A robot's harness crosses its base joint as a loose coil, which winds up and unwinds as the arm turns ±240°. This part holds the coil. Heights are from the bottom plate; the joint's axis is the centre, x forward.

- Drum round it: 138 mm bore, open to the rear.
- Harness: 460 mm of greased braid, about 14 mm thick, in two turns. It enters from the rear at y = 24, height 41, and leaves upwards at the centre. Its middle may not bend tighter than 20 mm. A tie bracket already holds it at the entry when this part comes up from below: the bracket hangs down to height 34.5, at x = −65 to −55 and y = 31 to 32.5.
- Turning carrier above: 100 across, underside at 74.5.
- Bottom plate: M3 screws from below at (16, ±44) and (−46, −4).
- Hung underneath: a circuit board, 36 × 56, on M3 screws at (49, ±22), needing 15 mm below it; a cable tie mount, M3, at (−36, 14).
- 1,500 a year, for eight years of classroom use.

Braid slides on this part at every turn of the arm, so I choose acetal, which is slippery and wears slowly. The shape has a bowl, post, legs and bosses in one, and at 1,500 a year moulding is the way to get them together.

The bowl is 135 mm across, 1.5 mm clear of the drum, with its rim 1 mm under the carrier. In the middle stands a post of 16 mm radius, narrowing to 15 at the top. With half the harness added, the tightest bend is about 22 mm. The post stops 18 mm below the carrier, which leaves the harness a way to the centre.

A gate in the rear wall, 24 mm wide and wider towards the rim, lets the harness and its bracket in. Its sill is 6 mm above the floor.

Walls are 2 mm. The post is hollow from below and the legs from above, so no thick spots sink. Threaded inserts take all the M3 screws. The root of the post is rounded by 1.3 mm.

The model, in FreeCAD:

```python
"""Cable tray. Keeps the coil off the casting, the bottom plate and the fixed wiring.

The top of the bottom plate is at z = 4.5, so heights here are 4.5 more than in the brief.
"""

import FreeCAD as App
import Part
from FreeCAD import Vector
from math import pi, radians, tan

UP = Vector(0, 0, 1)
DOWN = Vector(0, 0, -1)
FRONT = Vector(1, 0, 0)

RELIEF = 4.5
BOARD_Z = 25
BOARD = Vector(40, 0, BOARD_Z)
BOARD_HOLES = [(9, -22), (9, 22)]
BOARD_SEATS = [BOARD + Vector(x, y, 0) for x, y in BOARD_HOLES]
TRAY_R, TRAY_FLOOR, TRAY_RIM, TRAY_WALL, TRAY_POST_R, TRAY_POST_TOP, TRAY_GATE = 67.5, 30, 78, 2, 16, 61, (13, 37)
TRAY_LEGS = [Vector(x, y, RELIEF) for x, y in ((16, 44), (16, -44), (-46, -4))]
INSERT, INSERT_H, TRAY_TIE = 4, 4, Vector(-36, 14, BOARD_Z)
TRAY_BOSSES = [*BOARD_SEATS, TRAY_TIE]
ROOT_R = 1.3  # at the root of the post


def drafted_round(radius, base, tip, edge):
    """A round body along z that narrows from its base, with a rounded tip."""
    height = abs(tip - base)
    body = Part.makeCone(radius, radius - height * tan(radians(1.5)), height,
                         Vector(0, 0, base), UP if tip > base else DOWN)
    return body.makeFillet(edge, [e for e in body.Edges if abs(e.CenterOfMass.z - tip) < 0.01])


def roots(shape, z, radius):
    """The edge round the post, where it meets the level face at a height."""
    return [e for e in shape.Edges
            if abs(e.CenterOfMass.z - z) < 0.01 and abs(e.Length - 2 * pi * radius) < 0.01]


def tray_hollow():
    """The room for the coil, the gate through which the harness comes in, and the wells in the legs."""
    near, far = TRAY_GATE
    x = -TRAY_R - 5
    corners = [Vector(x, near + 6, TRAY_FLOOR + 12), Vector(x, far - 6, TRAY_FLOOR + 12),
               Vector(x, far - 3.5, TRAY_RIM + 6), Vector(x, near + 3.5, TRAY_RIM + 6)]
    gate = Part.Face(Part.makePolygon(corners + corners[:1])).makeOffset2D(6).extrude(FRONT * 30)

    hollow = drafted_round(TRAY_R - TRAY_WALL, TRAY_RIM, TRAY_FLOOR, 6)
    hollow = hollow.cut(drafted_round(TRAY_POST_R, TRAY_FLOOR, TRAY_POST_TOP, 4))
    hollow = hollow.makeFillet(ROOT_R, roots(hollow, TRAY_FLOOR, TRAY_POST_R))

    depth = TRAY_FLOOR - RELIEF
    wells = []
    for s in TRAY_LEGS:
        wells.append(Part.makeCylinder(INSERT / 2, INSERT_H + 1, s))
        wells.append(Part.makeCone(INSERT / 2, 3.5, depth - 1 - (INSERT_H + 1), s + UP * (INSERT_H + 1)))
        wells.append(Part.makeCone(3.5, 4.5, 1, s + UP * (depth - 1)))
    return hollow.multiFuse([gate] + wells).removeSplitter()


under = TRAY_FLOOR - TRAY_WALL
tray = drafted_round(TRAY_R, TRAY_RIM, under, 6 + TRAY_WALL)
legs = [Part.makeCone(4, 5.5, under - RELIEF, s) for s in TRAY_LEGS]
bosses = [Part.makeCone(4, 4.2, under - BOARD_Z, s) for s in TRAY_BOSSES]
tray = tray.multiFuse(legs + bosses).removeSplitter()
tray = tray.cut(drafted_round(TRAY_POST_R - TRAY_WALL, under, TRAY_POST_TOP - TRAY_WALL, 4 - TRAY_WALL))
tray = tray.makeFillet(ROOT_R + TRAY_WALL, roots(tray, under, TRAY_POST_R - TRAY_WALL))
tray = tray.cut(tray_hollow())
for s in TRAY_BOSSES:
    tray = tray.cut(Part.makeCylinder(INSERT / 2, TRAY_FLOOR - BOARD_Z, s))

result = tray.removeSplitter()
Part.show(result)
```
